A motor with a painted iron body, round and Ø60, must show its type and serial number for life.

- Fixing: two drive rivets, Ø2 shank with ridges to Ø2.15, head Ø3.5. They sit in the body 61° apart, on one circumference.
- Text field between the rivet heads: at least 25 along the curve and 15 along the axis.
- Room on the body: 80° of the curve, 25 along the axis.
- Outdoors, with oil, grit and washing; no edge that catches a hand or a cloth.
- 3,000 a year, each with its own number.

The plate has to lie close on a Ø60 curve, so it should be thin and soft: aluminium 1050-H14, 0.5 thick. It does not rust and is easy to mark. Laser cutting suits 3,000 a year without a punch tool. The blank is then rolled to the body's radius and deburred. Before rolling, the type and each motor's own number are engraved 0.1 deep, because ink would wear off under grit and washing. Beneath the letters, 0.4 of metal remains.

It covers 70° of the curve, about 37 mm, and is 18 long. Between the rivet heads that leaves 29 mm for the text. The longest of its three lines takes about 24, with capitals 2 high. The corners are rounded to R2 so that they don't catch.

The rivet holes are Ø2.5. They pass the rivets' Ø2.15 ridges with some slack for the pitch of the holes, and the Ø3.5 heads still cover them by 0.5 all round. About 1.1 of metal remains between each hole and the plate's end.

CAD program (build123d, mm):

```python
"""Nameplate."""

from math import cos, radians, sin
from build123d import *

BODY_D = 60
LABEL_ARC = 70
LABEL_L = 18
LABEL_T = 0.5
LABEL_CORNER = 2
RIVET_ANGLES = (59.5, 120.5)
LABEL_HOLE_D = 2.5
TEXT = "ORBITAL MOTOR", "8 cm3", "No. 000001"  # each motor has its own number
TEXT_SIZE = 2.8
TEXT_PITCH = 4
TEXT_DEPTH = 0.1


def polar(r, angle):
    return r * cos(radians(angle)), r * sin(radians(angle))


def radial(r, angle, z):
    """A place on a cylinder, with its z axis pointing outward and its x axis along the motor."""
    return Plane((*polar(r, angle), z), x_dir=(0, 0, 1), z_dir=(*polar(1, angle), 0))


# The engraving: letters that end at an even depth below the curved face
with BuildPart() as marks:
    with BuildSketch(Plane((0, 0, 0), x_dir=(1, 0, 0), z_dir=(0, 1, 0))):
        for i, line in enumerate(TEXT):
            with Locations((0, TEXT_PITCH * (1 - i))):
                Text(line, font_size=TEXT_SIZE)
    extrude(amount=BODY_D)
    Cylinder(BODY_D / 2 + LABEL_T - TEXT_DEPTH, LABEL_L, mode=Mode.SUBTRACT)

with BuildPart() as plate:
    with BuildSketch(Plane.XZ.rotated((0, 0, 90 - LABEL_ARC / 2))):
        with Locations(((BODY_D + LABEL_T) / 2, 0)):
            Rectangle(LABEL_T, LABEL_L)
    revolve(axis=Axis.Z, revolution_arc=LABEL_ARC)
    fillet(plate.edges().group_by(SortBy.LENGTH)[0], LABEL_CORNER)
    with Locations([radial(BODY_D / 2, a, 0) for a in RIVET_ANGLES]):
        Hole(LABEL_HOLE_D / 2, 2 * LABEL_T)
    add(marks.part, mode=Mode.SUBTRACT)

result = plate.part
```
